- Job: turn a piston rod's stroke into the sideways stroke of a gripper finger.
- Datum: axis of a fixed 4 mm hardened pivot pin. "Ahead" is toward the fingertips, "inward" toward the rod.
- Drive: a 4 mm hardened cross pin in the rod, 16 inward, moving 3.17 ahead and back of the datum.
- The cross pin sits in a slot 5.2 wide. A second lever from the opposite side shares pin and slot equally.
- Output: a pocket in the finger, moving 3.5 to each side of the datum. It is 5.1 wide along that motion, 6.2 across it, with 1.3 corner radii. It opens 14.7 ahead and ends 20.9 ahead.
- Room: a slot 5.2 wide round the pivot, its floor 6.0 behind the datum. From 3.3 inward the floor gives way to a bore, free to 8.3 behind; the rod's own slot ends 6.5 behind the cross pin. From 9.5 to 14.2 ahead, the long arm passes through a round-ended window 5.6 wide, which reaches 8.1 inward and 6.9 outward.
- Worst load: 172 N from the cross pin, 162 N at the pocket.
- Greased; two per gripper, 3,000 a year.

The pin's 3.17 at 16 mm tilts the lever 11.2° each way. To move the finger 3.5, the long arm must be 18 mm.

Both ends slide under load on hardened parts, so I mill the lever from 420 stainless flat bar, harden it to 52 HRC and grind the faces and pivot hole.

The body is 5 thick. The fork is cut to 2.45, just under half, so two of the same lever lie side by side on the cross pin. Its slot is 4.1 wide and open at the end, which lets the pin's distance from the pivot change as the lever tilts and lets the fork slide on at assembly.

The tip is a 5 mm round that rolls and slides in the pocket. It is thinned to 3.4 to sit between the pocket's corner radii. Where the thinning starts, 5 mm from the tip's centre, 162 N gives about 100 MPa.

CAD program (build123d, mm):

```python
"""Finger lever."""

from build123d import *

SLIP = 0.05  # play of a pilot or a sliding fit
BOTH = (1, -1)
PIVOT_D = 4
LEVER_T = 5
LONG_ARM, TIP_D, NECK_W, NECK_FROM_TIP, LEVER_HUB_R = 18, 5, 3.1, 3.2, 4.5
FORK_W, FORK_END, FORK_ROOT, FORK_STEP = 8.6, 19.3, 15.5, 10.5
FORK_T = LEVER_T / 2 - SLIP
TIP_T, TIP_STEP, TIP_FILLET = 3.4, 13, 0.5  # the tip is thinned to sit between the pocket's corner radii
LEVER_FILLET, FORK_FILLET = 1.6, 1
LEVER_PLAY = 0.1
CROSS_PIN_D = 4


def lever_outline(forked=True):
    """The pivot is the origin, the long arm points along Y and the fork along -X."""
    with BuildSketch() as outline:
        Circle(LEVER_HUB_R)
        Rectangle(FORK_END, FORK_W, align=(Align.MAX, Align.CENTER))
        Polygon((-FORK_W / 2, 0), (FORK_W / 2, 0), (NECK_W / 2, LONG_ARM - NECK_FROM_TIP), (NECK_W / 2, LONG_ARM), (-NECK_W / 2, LONG_ARM), (-NECK_W / 2, LONG_ARM - NECK_FROM_TIP), align=None)
        with Locations((0, LONG_ARM)):
            Circle(TIP_D / 2)
        fillet([v for v in outline.vertices() if v.X < -1 and v.X > -FORK_STEP and abs(v.Y - FORK_W / 2) < 0.01], LEVER_FILLET)
        fillet(outline.vertices().group_by(Axis.X)[0], 1.5)
        if forked:
            with Locations((-FORK_END, 0)):
                SlotCenterToCenter(2 * (FORK_END - FORK_ROOT), CROSS_PIN_D + LEVER_PLAY, mode=Mode.SUBTRACT)
    return outline.sketch


with BuildPart() as lever:
    extrude(lever_outline(), LEVER_T)
    with BuildSketch(Plane.XZ):
        with Locations((-FORK_STEP, FORK_T)):
            RectangleRounded(FORK_END, LEVER_T, FORK_FILLET, align=(Align.MAX, Align.MIN))
    extrude(amount=FORK_W, both=True, mode=Mode.SUBTRACT)
    with BuildSketch(Plane.YZ):
        with Locations(*[(TIP_STEP, LEVER_T / 2 + s * (TIP_T + LEVER_T) / 2) for s in BOTH]):
            RectangleRounded(LONG_ARM, LEVER_T, TIP_FILLET, align=(Align.MIN, Align.CENTER))
    extrude(amount=TIP_D, both=True, mode=Mode.SUBTRACT)
    Hole((PIVOT_D + SLIP) / 2)

result = lever.part
```
